- Lower cover of a rail-hung robot for dripping tunnels. It encloses a lithium pack, so V-0. 60 a year, little tool money.
- Datum: belly level, middle of the body; front is −y.
- It hangs from a glued-in ring, 312.7 × 472.7 × 5, underside at 106. Above that lies a deck, 310 × 470, top at 118, whose water must run out. A trim band covers the rim up to 158. It has slots at x ±115 in both ends; in each flank three M3 screws (y −145, 0 and 145, z 149.5) pass through band and rim into tabs of the upper covers.
- Inside: a tray 282 wide, y −170 to 178, underside at 23.
- A turning camera neck, 132 across, passes the belly at y −45. Foam, 153 across and 10 thick, seals shell to tray round it.
- Fittings: M30 sensor in each end at 87; M10 lamps at x ±130, at 80 (front) and 86 (rear); 22 mm stop button behind; speaker in front; in the left flank (−x, as seen from the front) M16 switch (y −190, z 86) and M8 antenna (−182, 126); M16 air sensor in the belly (122, 40), and there too an 8 mm breather and drain plug (0, 70).
- A charger's face stands at x 171.

Sixty covers a year don't repay an injection tool, so I form the shell from V-0 ABS sheet in a hollow tool. Flanks and ends get 1° of draft and the creases 4 mm blends. So do the mouths of dish and dimple, as sheet doesn't fill a sharp inner corner of the tool. The scoops' mouths run into the belly's front crease and are modelled sharp; the tool is finished with an 8 mm ball cutter, which leaves 4 mm in these corners too. At the rim it measures 320 × 480, which stays 11 mm off the charger's face.

A formed wall is thickest at its rim and thins away below, and the ring needs a true seat. A rebate is therefore routed from 106 up to the rim. It leaves 3.5 mm at the rim and 2.6 at its floor, on which the ring rests.

Round the camera the belly rises into a dish 13 mm deep. With a wall of 2.7 to 3.7 mm there, its inner face lies 7.3 to 6.3 mm under the tray, so the 10 mm foam is squeezed by 27 to 37 %. That wall takes 8 mm sheet: the form has some 2.45 times the area of its mouth, so 8 mm ends at 3.3 on average, but 4 mm at 1.6, which would squeeze the foam by only 16 %. The sheet must be blown up and pushed in with a plug to even it out, and the dish gauged on the first forming. Where the rim stays thicker than the 3.7 drawn, the rebate is cut deeper and still leaves 3.5. The opening is 138 mm, 3 clear of the neck all round.

Four 8 mm holes in the flanks, centred 2 mm below the deck's top, let its water out. The speaker sounds through 28 holes in the chin. All fitting holes are drilled in a jig after forming.

The part in CadQuery (millimetres):

```python
"""Shell."""

import math
import cadquery as cq

X, Y, Z = cq.Vector(1, 0, 0), cq.Vector(0, 1, 0), cq.Vector(0, 0, 1)
BOTH = (-1, 1)
BODY_W, BODY_L, WALL = 320, 480, 3.7  # at the rim
DRAFT = 1  # of flanks and ends
RIM_WALL = 3.5  # what the routed rebate leaves; it takes the deck, the ring and the upper covers' tabs, whatever the formed wall's thickness
RIM_Z = 158
BAND_H = 17
CREASE_Z, BELLY_FRONT, BELLY_REAR = (46, 58), -185, 105
TAIL = [(135, 13), (230, 13)]  # the step under the rear face
BEVEL, BLEND = 11, 4  # round the flanks; on the creases and the mouths of dish and dimple (the tool's 8 mm ball cutter leaves it at the scoops' mouths)
SCOOP = [((38, BELLY_FRONT, 0), (41, -190, 18), (39, -216, 26)), ((97, BELLY_FRONT, 0), (70, -190, 18), (78, -216, 26))]
SCOOP_R = 4
GRILLE_L = 38
GRILLE_HOLE = 3
GRILLE_PITCH = (6.5, 7.5)
BAND_SLOT_X = 115
NOTCH = (20, 12)
RANGER_Z, LAMP_X, LAMP_Z = 87, 130, {-1: 80, 1: 86}  # front, rear
RANGER_CONE = {-1: (59, 54, 12, 30.5), 1: (66, 54, 22, 30.5)}  # foot, top, height, hole
LAMP_CONE = {-1: (35, 28, 6, 10.5), 1: (42, 28, 14, 10.5)}
DISH, OPENING_D = (176, 156, 13), 138  # foot, top, depth
VENT, VENT_DIMPLE = (122, 40), (34, 28, 2)
SWITCH_AT = (-190, 86)
PUCK_AT = (-182, 126)
TAB_Y = (-145, 0, 145)
LEDGE_Z = 111
LEDGE_T = 5
DRAIN_D, DRAIN_Y, DRAIN_Z = 8, 221.5, 116  # in the flanks, from below the deck's top
BREATHER_AT, BREATHER_D = (0, 70), 8  # at the belly's lowest level
CAMERA = (0, -45, -31)  # where pan and tilt cross


def frame(origin, z=Z):
    """A place whose own z points along z."""
    return cq.Plane(origin, Y if abs(z.x) > 0.9 else X, z)


FLANK, END, SLOPE = BODY_W / 2, BODY_L / 2, math.tan(math.radians(DRAFT))
BAND_Z = RIM_Z - BAND_H / 2
CREASE, TAIL_TOP = ((side * (END - (RIM_Z - z) * SLOPE), z) for side, z in zip(BOTH, CREASE_Z))
CHIN_WAY = cq.Vector(0, CREASE[0] - BELLY_FRONT, CREASE[1]).normalized()  # up the chin from the belly's edge
CHIN = frame((0, BELLY_FRONT, 0), X.cross(CHIN_WAY))
TAIL_WAY = (cq.Vector(0, *TAIL_TOP) - cq.Vector(0, *TAIL[-1])).normalized()
STOP_FACE = frame((cq.Vector(0, *TAIL_TOP) + cq.Vector(0, *TAIL[-1])) * 0.5, TAIL_WAY.cross(X))
VENT_FACE = frame((*VENT, VENT_DIMPLE[2]), Z * -1)
GRILLE_SPOTS = [(GRILLE_PITCH[0] * i, GRILLE_L / 2 + GRILLE_PITCH[1] * (k - 1.5)) for i in range(-3, 4) for k in range(4)]


def on_wall(way, along, z):
    """A place on the flank or the end that faces way; along is its y or its x."""
    reach = (FLANK if way.x else END) - (RIM_Z - z) * SLOPE
    return frame(way * reach + (Y if way.x else X) * along + Z * z, way - Z * SLOPE)


def through_wall(places, d):
    """Cutters for round holes, from the wall's outside inwards."""
    return [cq.Workplane(place).circle(d / 2).extrude(-(WALL + 0.2)).val() for place in places]


RANGER_SEATS = {end: [on_wall(Y * end, 0, RANGER_Z)] for end in BOTH}
LAMP_SEATS = {end: [on_wall(Y * end, s * LAMP_X, LAMP_Z[end]) for s in BOTH] for end in BOTH}
TAB_SEATS = {side: [frame((side * FLANK, y, BAND_Z), X * side) for y in TAB_Y] for side in BOTH}
SWITCH_SEAT, PUCK_SEAT = on_wall(X * -1, *SWITCH_AT), on_wall(X * -1, *PUCK_AT)
SHELL_HOLES = ([hole for end in BOTH for hole in through_wall(RANGER_SEATS[end], RANGER_CONE[end][3]) + through_wall(LAMP_SEATS[end], LAMP_CONE[end][3])
                + through_wall(TAB_SEATS[end], 4) + through_wall([on_wall(X * s, end * DRAIN_Y, DRAIN_Z) for s in BOTH], DRAIN_D)]
               + through_wall([frame(CHIN.toWorldCoords(spot), CHIN.zDir) for spot in GRILLE_SPOTS], GRILLE_HOLE + 1)
               + through_wall([SWITCH_SEAT, VENT_FACE], 16.4) + through_wall([PUCK_SEAT], 8.5)
               + through_wall([frame((*BREATHER_AT, 0), Z * -1)], BREATHER_D + 0.2) + through_wall([STOP_FACE], 22.3))  # IEC 60947-5-1 panel hole


def beyond(plane, gap):
    """All that lies more than a gap in front of a plane."""
    return cq.Workplane(plane).workplane(offset=gap).rect(2000, 2000).extrude(1000)


def scoop(side, grow):
    """One faceted scoop in the chin."""
    (low, back, high), (far_low, far_back, far_high) = ([cq.Vector(side * x, y, z) for x, y, z in corners] for corners in SCOOP)
    mouth = (low + high + far_low + far_high) * 0.25
    middle = (back + far_back) * 0.5
    part = cq.Workplane("XY").box(BODY_W, BODY_L + 40, 100)
    for a, b, c in ((low, back, high), (far_low, far_back, far_high), (low, back, far_back), (high, back, far_back)):
        normal = (b - a).cross(c - a)
        if (mouth - a).dot(normal) > 0:
            normal = normal * -1
        part = part.cut(beyond(cq.Plane(a, b - a, normal), grow))
    return part.edges().filter(lambda e: (e.Center() - middle).Length < 65).fillet(SCOOP_R + grow)


def dent(at, sizes, grow):
    """A round dent in the belly."""
    foot, top, depth = sizes
    wider = grow * math.tan(math.atan2(depth, (foot - top) / 2) / 2)
    cone = cq.Solid.makeCone(foot - top / 2 + wider, top / 2 + wider, 2 * depth, cq.Vector(*at, grow - depth))
    return cq.Workplane(obj=cone).faces(">Z").edges().fillet(SCOOP_R + grow)


def hull(wall, top):
    """The faceted body of the shell up to top, less a wall."""
    dents = [scoop(-1, wall), scoop(1, wall), dent(CAMERA[:2], DISH, wall), dent(VENT, VENT_DIMPLE, wall)]
    reach = END + (top + wall - RIM_Z) * SLOPE
    half = FLANK + 1 - wall
    profile = (
        cq.Workplane("YZ")
        .workplane(offset=-half)
        .polyline([(-reach, top + wall), CREASE, (BELLY_FRONT, 0), (BELLY_REAR, 0), *TAIL, TAIL_TOP, (reach, top + wall)])
        .close()
    )
    if wall:
        profile = profile.offset2D(-wall)
    part = profile.extrude(2 * half)
    part = part.faces("|X").edges().filter(lambda e: e.Center().z < top - 1).chamfer(BEVEL + 1 - 0.586 * wall)
    for side in BOTH:
        part = part.cut(beyond(on_wall(X * side, 0, 0), -wall))
    if not wall:
        part = part.edges().filter(lambda e: e.Center().z < top - 1).fillet(BLEND)
    for tool in dents:
        part = part.cut(tool)
    if not wall:  # the mouths of dish and dimple
        part = part.edges().filter(lambda e: e.geomType() == "CIRCLE" and e.Center().z < 0.01).fillet(BLEND)
    return part


def rebate():
    """The rebate inside the shell's rim."""
    return (
        cq.Workplane("XY", origin=(0, 0, LEDGE_Z - LEDGE_T))
        .box(BODY_W - 2 * RIM_WALL, BODY_L - 2 * RIM_WALL, RIM_Z, centered=(True, True, False))
        .edges("|Z")
        .chamfer(BEVEL - 0.586 * RIM_WALL)
        .edges("|Z")
        .fillet(9)
    )


opening = cq.Workplane("XY").center(*CAMERA[:2]).circle(OPENING_D / 2).extrude(DISH[2] + 2 * WALL)
# notches behind the band's slots
notches = (
    cq.Workplane("XY", origin=(0, 0, RIM_Z - NOTCH[1]))
    .pushPoints([(side * BAND_SLOT_X, 0) for side in BOTH])
    .rect(NOTCH[0], 2 * BODY_L)
    .extrude(NOTCH[1])
)

result = (
    hull(0, RIM_Z)
    .cut(hull(WALL, RIM_Z + 5))
    .cut(rebate())  # the ring lies on its floor
    .cut(opening)
    .cut(notches)
    .cut(cq.Compound.makeCompound(SHELL_HOLES))
)
```
